Two identical plates, 34 mm apart, form the upper arm of a desktop robot and clamp a servo at either end. Design the plate.

Datum: shoulder axis at (0, 0), y along the arm. The elbow axis is at (48, 142). Each servo's body is 27.6 mm wide and ends 41.8 mm from its axis; the shoulder's points along +y, the elbow's along −x. The bodies stand proud of the tabs on which the plate lies. M2.5 tab screws: 18 mm from the axis, 17.3 either side; and 45.3 mm from it, 11 either side.

Horns of 28 mm diameter turn on both axes, starting 4 mm outside the tabs. Three M3 posts join the plates at (±20, 84.5) and (−19.5, 142).

The pair carries 2.1 N m of bending in its own plane. Indoors; 1,000 plates a year.

The elbow sits forward of the arm's line, so the plate is an L with an open fork at each end. I laser-cut it from 4 mm black ABS.

Each fork is 28 mm wide, which passes the servo's body with 0.2 mm a side, and stops 14 mm short of the axis. The prongs' inner corners are then 19.8 mm from the axis, outside the 14 mm horn radius. That matters because the plate's outer face is level with the horn's underside.

The arm is 50 mm wide. Five slots of 30 × 7 mm take out about 4 g a plate. Between the forks, the weakest section runs through the middle slot and two post holes, with about 21,800 mm⁴ left. The pair sees 2,100 × 25 / (2 × 21,800) = 1.2 MPa, so strength in the plate's own plane is ample. So is stiffness: with ABS at 2,200 MPa, the 86 mm between the forks bend by at most 2,100 × 86 / (2,200 × 2 × 21,800) = 0.0019 rad, or 0.1°. Screw holes are 2.9 and 3.4 mm.

CAD program (build123d, mm):

```python
"""Side plate. The L of the upper arm: the shoulder axis is at the origin, and a fork at each end grips a servo."""

from types import SimpleNamespace as Sizes
from build123d import *

UPPER_LENGTH, UPPER_OFFSET = 142, 48
PLATE = 4
CLEAR = {2: 2.4, 2.5: 2.9, 3: 3.4}  # clearance holes, ISO 273 medium
WINDOW_GAP = 0.2  # round a servo's cover where it passes through a plate
LARGE = Sizes(nose=13, tail=48.1, half=20.1, body=13.8, body_end=41.8, corner=6.5, tab=17, cover=20.5, face=24,  # Dynamixel MX-64
              side=17.3, side_holes=(4, -18, -40), end=45.3, end_holes=11, bay=16,
              horn=28, circle=22, thread=2.5, screw=5, boss=10, centre=3, spline=8, teeth=32)
SIDE_HALF, SIDE_FORK, SIDE_CHAMFER, SIDE_HEEL = 25, 14, 6.5, 23
SIDE_SLOT, SIDE_SLOT_R, SIDE_SLOTS, SIDE_SLOT_PITCH, SIDE_MIDDLE = (30, 7), 2, 5, 14, 84.5
CROSS_POSTS = [(-20, SIDE_MIDDLE), (20, SIDE_MIDDLE), (-19.5, UPPER_LENGTH)]


def tab_holes(s, sides=None, ends=True):
    """Screw holes in the tabs of a large or medium servo."""
    along = s.side_holes if sides is None else [s.side_holes[k] for k in sides]
    return [(x, y * s.side) for x in along for y in (-1, 1)] + [(-s.end, y * s.end_holes) for y in (-1, 1) if ends]


s, w, c = LARGE, SIDE_HALF, SIDE_CHAMFER
gap, root = s.body + WINDOW_GAP, s.body_end + WINDOW_GAP
x, y, tip = UPPER_OFFSET, UPPER_LENGTH, UPPER_OFFSET - SIDE_FORK
with BuildPart() as plate:
    with BuildSketch():
        Polygon((-w, SIDE_FORK + c), (c - w, SIDE_FORK), (-gap, SIDE_FORK), (-gap, root), (gap, root), (gap, SIDE_FORK),
                (w - c, SIDE_FORK), (w, SIDE_FORK + c), (w, y - w + c - (tip - w)), (tip, y - w + c), (tip, y - gap),
                (x - root, y - gap), (x - root, y + gap), (tip, y + gap), (tip, y + w - c), (tip - c, y + w),
                (SIDE_HEEL - w, y + w), (-w, y + w - SIDE_HEEL), align=None)
        with Locations((0, SIDE_MIDDLE)), GridLocations(0, SIDE_SLOT_PITCH, 1, SIDE_SLOTS):
            RectangleRounded(*SIDE_SLOT, SIDE_SLOT_R, mode=Mode.SUBTRACT)
    extrude(amount=PLATE)
    with Locations([p for u, v in tab_holes(s, (1,)) for p in ((v, -u), (x + u, y + v))]):
        Hole(CLEAR[2.5] / 2)
    with Locations(CROSS_POSTS):
        Hole(CLEAR[3] / 2)

result = plate.part
```
